Wanted: a foot that holds a drone's upright mast on its frame.

- Mast: 12 mm tube, standing on the frame, with a 3.05 mm cross hole 8 mm above it for a 3 mm spring pin, 20 mm long.
- Frame: 4 mm plate, reached from below with M3 x 10 screws. A 10 mm hole under the mast must stay open for a lead.
- Flight electronics stand round the mast, so everything must stay within 20 mm of its axis.
- The mast must have no play, and must come out for repair.
- Load: 20 N sideways, 434 mm above the frame.
- Vibration from four motors; 5 a year.

The pin fixes height and angle, but its hole in the mast is slightly wide, so the bore must also grip. I mill a block of 6061-T6, 30 x 24 x 18 mm, with a 12 mm bore and a 1.5 mm slit to one end. An M3 screw across the slit closes it.

Only three screws hold the block to the frame. A fourth would pin down the second jaw, which has to move.

The side load tips the block with 20 N x 434 mm = 8.7 N m. In the worst direction one screw takes about 400 N, well within an M3. The threads are 7 mm deep and receive 6 mm of screw. Against the motors' vibration, all four screws get medium-strength threadlocker, which still lets them out with a hand tool.

The clamping screw lies 13.5 mm up, so that it passes 2.5 mm above the end of the frame screw's hole. The block's corners reach 18 mm from the axis, and the clamping screw's cap head, 3 mm high, reaches 19.7 mm: both inside the 20 mm allowed.

The part in CadQuery (millimetres):

```python
"""Mast clamp."""

import cadquery as cq

M3, M3_CLEAR = 3, 3.4
PIN_D = 3
M3_TAP_DRILL, TAP_RUN_OUT = 2.5, 2.5
MAST_D = 12
CLAMP_L, CLAMP_W, CLAMP_H, CLAMP_ROUND, CLAMP_SLIT = 30, 24, 18, 3, 1.5
CLAMP_BOLTS, CLAMP_THREAD, CLAMP_SCREW, CLAMP_PIN = (10, 7.5), 7, (-10, 13.5), 8


def corners(x, y):
    return [(x, y), (-x, y), (-x, -y), (x, -y)]


CLAMP_HOLES = [(x, y) for x, y in corners(*CLAMP_BOLTS) if x > 0 or y > 0]  # one jaw is left free

clamp = (
    cq.Workplane("XY")
    .rect(CLAMP_L, CLAMP_W)
    .extrude(CLAMP_H)
    .edges("|Z")
    .fillet(CLAMP_ROUND)
    .cut(cq.Workplane("XY").circle(MAST_D / 2).extrude(CLAMP_H))
    .cut(cq.Workplane("XY").center(-CLAMP_L / 2, 0).rect(CLAMP_L, CLAMP_SLIT).extrude(CLAMP_H))
)
for d, depth in ((M3, CLAMP_THREAD), (M3_TAP_DRILL, CLAMP_THREAD + TAP_RUN_OUT)):
    clamp = clamp.cut(cq.Workplane("XY").pushPoints(CLAMP_HOLES).circle(d / 2).extrude(depth))
for d, way in ((M3_CLEAR, 1), (M3, -1)):
    clamp = clamp.cut(cq.Workplane("XZ").center(*CLAMP_SCREW).circle(d / 2).extrude(way * CLAMP_W))
clamp = clamp.cut(cq.Workplane("XZ").center(0, CLAMP_PIN).circle(PIN_D / 2).extrude(CLAMP_W, both=True))

result = clamp
```
